The last wheel of a three-stage gearbox turns the hollow shaft of a crane's drive wheel. It meshes at 39.375 mm centres with a 13-tooth pinion of module 1.75, 20°, profile shift +0.4, and must reduce by 32/13. The shaft has an involute spline of 32 teeth, module 1, 20°, 34 mm over its tips and 29.5 mm at its roots, with teeth 1.47 mm thick at the pitch circle. From the spacer against which the gear seats, the pinion's teeth run for 27 mm, where the next wheel begins; a groove for a retaining ring, 37.3 mm outside when fitted, starts at 22.5 mm. Torque is 45 N m at 72 rpm and 105 N m at starts, both ways, in splashed oil. It must go on by hand, since the shaft already sits in its bearing. Quantity: 1,500 a year.

Ratio and centres fix 32 teeth of module 1.75 with a shift of -0.4, which makes the tips 58.1 mm across. At 105 N m the teeth carry 105 / 0.028 = 3,750 N. That is hard on the flanks, an estimated 1,360 MPa still to be tested, so the gear is 16MnCr5, hobbed and case hardened, and uses 26 of the 27 mm of width.

The bore is broached to slide on the spline. At the peak, 6,560 N at its pitch radius spread over 32 teeth gives about 5 MPa, so a sliding fit will do. Between spline and tooth roots 8 mm of steel remain.

The retaining ring's groove lies inside the gear's width. I turn a recess of 41 mm, 3.5 mm deep, in the outer face, and the ring bears on its floor. The teeth still run the full width above it, over a wall of 4.6 mm. The seating face is ground after hardening.

The part in CadQuery (millimetres):

```python
"""Output gear. It goes on and off by hand, and a ring in its recess keeps it there"""

import math
import cadquery as cq

EDGE = 0.5  # the usual chamfer
STAGE_3 = (1.75, 13, 32, 0.4)
SPLINE = (1, 32, 32, 0)
SPLINE_BORE = 30.2
SPLINE_ROOM = 0.1
PINION_BACKLASH, WHEEL_BACKLASH = 0.02, 0.1  # off a tooth's thickness; the bore's gaps take the first figure, the gear's teeth the second
OUTPUT_GEAR_AT = 10.5
OUTPUT_GEAR_W = 26
GEAR_RING_AT = 33
GEAR_RECESS_D = 41


def polar(r, degrees):
    return r * math.cos(math.radians(degrees)), r * math.sin(math.radians(degrees))


def teeth(stage, pinion):
    """Module, number, shift and backlash of a stage's pinion or wheel."""
    return (stage[0], stage[1], stage[3], PINION_BACKLASH) if pinion else (stage[0], stage[2], -stage[3], WHEEL_BACKLASH)


def tip_d(stage, pinion):
    module, count, shift, _ = teeth(stage, pinion)
    return module * (count + 2 + 2 * shift)


def tooth_gaps(stage, pinion, beyond=0.1):
    """The gaps of involute teeth, 20 degrees, with a tooth on +x; their flanks run so many modules beyond the tips."""
    (module, count, shift, backlash), angle = teeth(stage, pinion), math.radians(20)
    pitch = module * count / 2
    base, root, top = pitch * math.cos(angle), pitch + module * (shift - 1.25), tip_d(stage, pinion) / 2 + beyond * module
    thick = module * (math.pi / 2 + 2 * shift * math.tan(angle)) - backlash
    middle = (2 * base + top) / 3

    def flank(r, side):
        roll = math.acos(min(base / r, 1))
        return polar(r, side * (180 / count - math.degrees(thick / (2 * pitch) + math.tan(angle) - angle - math.tan(roll) + roll)))

    gap = (
        cq.Workplane("XY")
        .moveTo(root, 0)
        .lineTo(*flank(root, -1))
        .lineTo(*flank(base, -1))
        .threePointArc(flank(middle, -1), flank(top, -1))
        .lineTo(top + module, 0)
        .lineTo(*flank(top, 1))
        .threePointArc(flank(middle, 1), flank(base, 1))
        .lineTo(*flank(root, 1))
        .close()
        .extrude(OUTPUT_GEAR_W)
        .val()
    )
    return (
        cq.Workplane("XY")
        .polarArray(0, 180 / count, 360, count)
        .eachpoint(lambda loc: gap.moved(loc), combine=False)
    )


def spline_bore():
    """The broached hole that slides on the hollow shaft's spline"""
    return (
        cq.Workplane("XY")
        .circle(tip_d(SPLINE, True) / 2 + SPLINE_ROOM)
        .extrude(OUTPUT_GEAR_W)
        .cut(tooth_gaps(SPLINE, True, beyond=2 * SPLINE_ROOM))
    )


def gear_recess():
    floor = GEAR_RING_AT - OUTPUT_GEAR_AT
    return (
        cq.Workplane("XY", origin=(0, 0, floor))
        .circle(GEAR_RECESS_D / 2)
        .extrude(OUTPUT_GEAR_W - floor)
        .faces("<Z")
        .edges()
        .fillet(0.8)
    )


gear = (
    cq.Workplane("XY")
    .circle(tip_d(STAGE_3, False) / 2)
    .circle(SPLINE_BORE / 2)
    .extrude(OUTPUT_GEAR_W)
    .edges("%CIRCLE")
    .chamfer(EDGE)
    .cut(gear_recess())
    .cut(spline_bore())
    .cut(tooth_gaps(STAGE_3, False))
)

result = gear
```
